Background: a toy robot's shoulder is a ball in two halves. It swings in the chest on a peg, and the upper arm spreads about a pin inside it. This is the rear half; 400,000 a year, two in each toy.

Measured from the ball's centre, with the seam plane through it:

- Chest: a rib from 12.8 to 14.2 mm inward, with a 9.3 mm bore, carries the peg. Outside it is a round socket of radius 12.1 mm, open toward the rib. Behind the rib, a radius of 6.7 mm is free about the peg's axis.
- A rubber ring, 2 mm cord on a 9 mm bore, is squeezed to 1.6 mm between rib and ball for friction.
- Upper arm: a disc 23.4 mm across, 2.4 mm thick on this side of the seam, with a 5.2 mm hole. It turns 25°. Beyond a radius of 9.1 mm it is notched for the peg, 12.4 mm wide, and for that turn; the notch's ends stop the arm.
- Front half: a 2.3 × 10 mm screw enters it at the centre, from behind. Through a second rubber ring, 2 mm cord squeezed to 1.6 mm, the front half presses the disc against this one. Its tongue crosses the seam by 2.4 mm, from 15.3 to 16.7 mm inward; it tapers from 4.92 mm wide and 1.32 mm thick at the seam to 4.83 and 1.23 mm at its tip.
- The arm and its accessory ask 15 mN·m.

The two halves clamp the arm's disc between them and together form the peg, so one screw closes the whole shoulder. This half is an ABS moulding.

The shell has a radius of 11.3 mm and a 1.5 mm wall; it runs 0.8 mm clear of the chest's socket. It starts 2.5 mm behind the seam, 0.1 mm off the disc. The disc bears instead on a central hub, 8.2 mm across, and turns on a pivot of about 4.9 mm that reaches the seam.

Half the peg grows from the inner side: 9 mm across in the chest's bore, with a 12.4 mm flange, 2.6 mm thick, behind the rib. The flange keeps the ball in the chest. The shoulder on the ball's side squeezes the rubber ring.

The screw passes the hub, its head 1.5 mm above the hub's face in a 4.9 mm well. One screw alone would let the halves twist, so a slot at the peg's end takes the tongue with 0.05 mm to spare.

CAD program (CadQuery, mm):

```python
"""Ball rear."""

import cadquery as cq

DRAFT = 1  # degrees
RIB_DRAFT = 0.6
CORD_ROOM = 1.6
CLEAR_D = 2.5
WELL_D = 4.9
SEAT_T = 1.5  # under a screw's head
BALL_R = 11.3
DISC_T = 2.4
PIVOT_D, HUB_D, BALL_WALL = 5, 8.2, 1.5
PEG_KEY = (1.4, 5, 2.4)  # thickness, width, reach: keeps the two halves of a ball in line
PEG_R, PEG_BORE_R, PEG_SEAT, PEG_FLANGE_R, PEG_FLANGE_T = 4.5, 2.1, (-14.2, -12.8), 6.2, 2.6

BALL_RIM_R = 10.9
PEG_FLANGE_X = PEG_SEAT[0] - 0.05
PEG_END_X = PEG_FLANGE_X - PEG_FLANGE_T

peg_bore = cq.Workplane("YZ", origin=(-20, 0, 0)).circle(PEG_BORE_R).extrude(14)

x0, x1 = PEG_FLANGE_X, PEG_SEAT[1] + CORD_ROOM
below = cq.Workplane("XY", origin=(0, 0, DISC_T + 0.1)).rect(30, 30).extrude(-15)
skin = cq.Workplane("XY").sphere(BALL_R).cut(below)
peg = (
    cq.Workplane("XY")
    .polyline([
        (PEG_END_X, 0),
        (PEG_END_X + 0.1, PEG_FLANGE_R),
        (x0 - 0.05, PEG_FLANGE_R),
        (x0, PEG_R),
        (x1, PEG_R),
        (x1 + 0.05, PEG_FLANGE_R),
        (-6, PEG_FLANGE_R),
        (-6, 0),
    ])
    .close()
    .revolve(180, (0, 0, 0), (1, 0, 0))
)
root = (
    cq.Workplane("XY", origin=((-BALL_R - 6) / 2, 0, 0))
    .rect(BALL_R - 6 - 0.04, 2 * PEG_FLANGE_R - 0.04)
    .extrude(DISC_T + 0.4)
    .intersect(cq.Workplane("XY").circle(BALL_RIM_R).extrude(DISC_T + 1, both=True))
)

# the upper arm's pivot
hub = (
    cq.Workplane("XY", origin=(0, 0, DISC_T))
    .circle(HUB_D / 2)
    .extrude(12 - DISC_T, taper=-RIB_DRAFT)
    .intersect(cq.Workplane("XY").sphere(BALL_R - BALL_WALL / 2))
)
pivot = cq.Workplane("XY").circle((PIVOT_D - 0.06) / 2).extrude(DISC_T + 0.5, taper=-RIB_DRAFT)

well_z = DISC_T + SEAT_T
well_bore = cq.Workplane("XY", origin=(0, 0, well_z)).circle(WELL_D / 2).extrude(26 - well_z, taper=-RIB_DRAFT)
clear_bore = cq.Workplane("XY", origin=(0, 0, -1)).circle(CLEAR_D / 2).extrude(7)

thick, wide, reach = PEG_KEY
key_x0, key_x1 = PEG_END_X - 1, PEG_END_X + 0.2 + thick
key_slot = (
    cq.Workplane("XY", origin=((key_x0 + key_x1) / 2, 0, -0.1))
    .rect(key_x1 - key_x0 + 0.02, wide + 0.02)
    .extrude(reach + 0.3, taper=DRAFT)
)

ball = (
    skin.union(peg)
    .union(root)
    .cut(cq.Workplane("XY").sphere(BALL_R - BALL_WALL))
    .cut(peg_bore)
    .union(hub)
    .union(pivot)
    .cut(well_bore)
    .cut(clear_bore)
    .cut(key_slot)
)

result = ball
```
